A toy robot's forearm ends in a band that should look like silver metal, and this part is half of it, split on the same plane as the forearm's own two halves. From that plane the forearm's rounded half section is 7.6 mm high and 17.2 mm wide at 34 mm below the elbow axis, 8.7 by 19.6 at 29 mm, and 9.05 by 20.6 at 22 mm; it has a 2.4 mm hole on its centre line at 28.8 mm, and below 33 mm the hand turns. The band carries no load but fingers will pick at it, and 400,000 halves are needed a year.

Plated metal would be dear for a trim, so I mould the half in ABS and paint it silver. Painted as a loose part it spares the forearm any masking, but its own bore and peg must stay bare, since cement on paint holds no better than the paint does. So each half is sprayed on a nest that fills the bore and takes the peg.

The band is 6.7 mm long and ends 0.1 mm short of the forearm's end, clear of the hand. Its bore follows the forearm's skin with 0.15 mm of room, which leaves space for cement. Outside, it rises from both ends to a crest, so the wall grows from about 1.1 mm at the rims to 2.2 mm. The crest makes it read as a separate ring.

One 2.34 mm peg reaches about 1.3 mm into the forearm's hole. It sets the place along the arm, and the cement keeps picking fingers from lifting the half. Peg and bore both draw straight off the splitting plane, so no slide is needed.

The model, in CadQuery:

```python
"""Wrist ring half."""

import math
import cadquery as cq

DRAFT = 1.0
CORE_DRAFT = 0.7                # bosses, bores and deep flat faces
SEAM = 0.1                      # the bore stands 1.5 times this off the forearm's skin
SLIP = 0.06                     # a peg under its hole, in which it is cemented or only locates
PEG_D = 2.4
FOREARM_ROWS = [(-34, -8.6, 8.6, 7.6, 7.6, 2.7), (-29, -9.8, 9.8, 8.7, 8.7, 2.7), (-22, -10.3, 10.3, 9.05, 9.05, 2.9), (-12, -10.1, 10.5, 9.2, 9, 3.6), (-3, -9.7, 10.4, 8.9, 8.8, 5), (12, -9.3, 10.2, 8.6, 8.6, 5.4)]
CUFF_ROWS = [(-33, -10.2, 10.2, 9.1, 9.1, 2.6), (-30.3, -12, 12, 10.8, 10.8, 2.6), (-26.1, -11.4, 11.4, 10.3, 10.3, 2.7)]
CUFF_PEGS = [(0, -28.8)]


def sin(degrees):
    return math.sin(math.radians(degrees))


def cos(degrees):
    return math.cos(math.radians(degrees))


def tan(degrees):
    return math.tan(math.radians(degrees))


def even(rows, step):
    """Rows at even steps, on curves that pass through the given ones and never overshoot them."""
    steps = [math.hypot(b[0] - a[0], max(abs(v - u) for u, v in zip(a[1:], b[1:]))) for a, b in zip(rows, rows[1:])]
    rates = [[(v - u) / h for u, v in zip(a, b)] for a, b, h in zip(rows, rows[1:], steps)]
    slopes = [rates[0], *([2 * p * q / (p + q) if p * q > 0 else 0 for p, q in zip(a, b)] for a, b in zip(rates, rates[1:])), rates[-1]]
    out, count = [], max(round(sum(steps) / step), 5)
    for i in range(count):
        s, k = i * sum(steps) / (count - 1), 0
        while k < len(steps) - 1 and s > steps[k]:
            s, k = s - steps[k], k + 1
        t, h = s / steps[k], steps[k]
        out.append([(1 + 2 * t) * (1 - t) ** 2 * a + t * (1 - t) ** 2 * h * p + t * t * (3 - 2 * t) * b + t * t * (t - 1) * h * q for a, b, p, q in zip(rows[k], rows[k + 1], slopes[k], slopes[k + 1])])
    return out


def inset_rows(rows, by, ways):
    """Rows moved in square to the skin. ways: for each size after the station, the way that is outward."""
    out = []
    for k, row in enumerate(rows):
        a, b = rows[max(k - 1, 0)], rows[min(k + 1, len(rows) - 1)]
        slopes = [way * (b[i] - a[i]) / (b[0] - a[0]) for i, way in enumerate(ways, 1)]
        mean = sum(slopes) / len(slopes)
        shift = by * mean / math.hypot(1, mean)
        out.append((row[0] + shift, *(v + way * (s * shift - by * math.hypot(1, s)) for v, way, s in zip(row[1:], ways, slopes)), *row[len(ways) + 1:]))
    return out


def bow(y, fine, count=12):
    """The closed section at y whose curved side follows the dense points (x, z), from the parting back to it."""
    fine = [cq.Vector(x, y, z) for x, z in fine]
    run = [0]
    for a, b in zip(fine, fine[1:]):
        run.append(run[-1] + (b - a).Length)
    points = [fine[0]]
    for k in range(1, count):
        s = run[-1] * k / count
        i = max(j for j, length in enumerate(run) if length <= s)
        points.append(fine[i] + (fine[i + 1] - fine[i]) * ((s - run[i]) / (run[i + 1] - run[i])))
    points.append(fine[-1])
    ways = [cq.Vector(-tan(3 * DRAFT), 0, way).normalized() * (run[-1] / count) for way in (1, -1)]
    curve = cq.Edge.makeSpline(points, tangents=ways, parameters=list(range(count + 1)), scale=False)
    return cq.Wire.assembleEdges([curve, cq.Edge.makeLine(fine[-1], fine[0])])


def arch(y, x0, x1, high, n):
    """A section that rises from the parting with draft; n = 2 is an ellipse, 4 nearly square."""
    fine = []
    for k in range(181):
        rise = sin(k) ** (2 / n) if 0 < k < 180 else 0
        half = (x1 - x0) / 2 - tan(2 * DRAFT) * high * rise
        fine.append(((x0 + x1) / 2 + half * math.copysign(abs(cos(k)) ** (2 / n), cos(k)), high * rise))
    return bow(y, fine)


def skin(rows, inset=0, step=4):
    """Half of a sculpted body, lofted along Y and standing on the parting."""
    rows = inset_rows([(*r[:4], r[5]) for r in rows], inset, (-1, 1, 1))
    return cq.Workplane(obj=cq.Solid.makeLoft([arch(*row) for row in even(rows, step)]))


def cuff_bore():
    return skin(FOREARM_ROWS, -1.5 * SEAM)


def make_wrist_ring_half():
    y0, y1 = CUFF_ROWS[0][0] + 0.1, CUFF_ROWS[-1][0] - 0.1
    cuff = cq.Workplane(obj=cq.Solid.makeLoft([arch(*r[:4], r[5]) for r in CUFF_ROWS], True))
    block = cq.Workplane("XY").center(0, (y0 + y1) / 2).rect(28, y1 - y0).extrude(12, taper=CORE_DRAFT)
    pegs = (
        cq.Workplane("XY")
        .workplane(offset=9.5)
        .pushPoints(CUFF_PEGS)
        .circle((PEG_D - SLIP) / 2)
        .extrude(7.4 - 9.5)
        .edges("<Z")
        .chamfer(0.3)
    )
    return cuff.intersect(block).cut(cuff_bore()).union(pegs)


result = make_wrist_ring_half()
```
